At the top of a lift truck's outer mast, one such part on each side joins the rail to the cross members behind it. Taking the rail's rear edge and top as datum, the rail is 165 mm deep with a flat outer flank. An L-shaped beam ends against the part's inner face, its upright leg 146 to 155 mm behind the rail and 78 to 235 mm down, its foot reaching forward to 93 mm behind. A bar of 38 × 76 mm is centred 165 mm behind and 40 mm down. A lift chain pulls the beam up with as much as 14 kN, 116 mm behind the rail and 148 mm inboard. An M20 slide pad in the rail, 60 mm ahead of the rear edge and 28 mm down, is screwed in from outside with a 10 mm key. Yearly need: 400, indoors.

The plate lies flat on the rail's flank and runs back far enough to cover beam and bar, so every joint is a plain weld. The bar passes through a window, which lets it be welded from outside. The window measures 41 × 79 mm, which leaves 1.5 mm of play a side, a gap that the weld still bridges. With 0.2 mm a side it would align both mast sides before welding, but plasma cannot hold that: at this thickness its walls slope by about 0.5 mm and its corners come out round, so the bar would jam. A welding fixture aligns the mast sides instead.

In its own plane the plate hardly works: 14 kN × 116 mm over a depth of 259 mm is 6 MPa. Twist sets the thickness. The beam's end hands over about 1.7 kN m, and on 259 × 25.4 mm that gives some 30 MPa. At half the thickness it would be four times as much.

A 22 mm hole lets the M20 slide pad and its key through. It is the only drilled hole: lower down the rail's flank is solid, and a screw would find no thread there. S355 of this thickness is plasma-cut, drilled and painted with the mast.

CAD program (CadQuery, mm):

```python
"""Head plate. x runs forward, y up and z through the thickness; the rail's rear edge is at x = 655.45 and its top at y = 3450."""

import cadquery as cq

INCH = 25.4
T10 = 9.53
T25 = 25.4
THRUST_D = 20
HEAD_PLATE = [(450, 3470, 15), (690, 3465), (780, 3445), (783, 3385), (797, 3370), (797, 3290), (705, 3207), (496, 3207, 30), (496, 3290), (450, 3365)]
BEAM_Y = 500
BEAM_Z1 = 3372
TOP_BAR_W = 1.5 * INCH
TOP_BAR_H = 3 * INCH
TOP_BAR_AT = (BEAM_Y + T10 - TOP_BAR_W / 2, BEAM_Z1 + TOP_BAR_H / 2)
OUTER_PAD = (715, 3422)


def outline(points, height):
    """A plate through (x, y) or (x, y, corner radius)."""
    plate = cq.Workplane("XY").polyline([p[:2] for p in points]).close().extrude(height)
    for p in points:
        if p[2:]:
            corner = cq.selectors.NearestToPointSelector((p[0], p[1], height / 2))
            plate = plate.edges(corner).fillet(p[2])
    return plate


result = (
    outline(HEAD_PLATE, T25)
    .faces(">Z")
    .workplane(origin=(0, 0, 0))
    .moveTo(*TOP_BAR_AT)
    .rect(TOP_BAR_W + 3, TOP_BAR_H + 3)  # 1.5 of play a side, for plasma's sloping walls and round corners
    .cutThruAll()
    .moveTo(*OUTER_PAD)
    .hole(THRUST_D + 2)
)
```
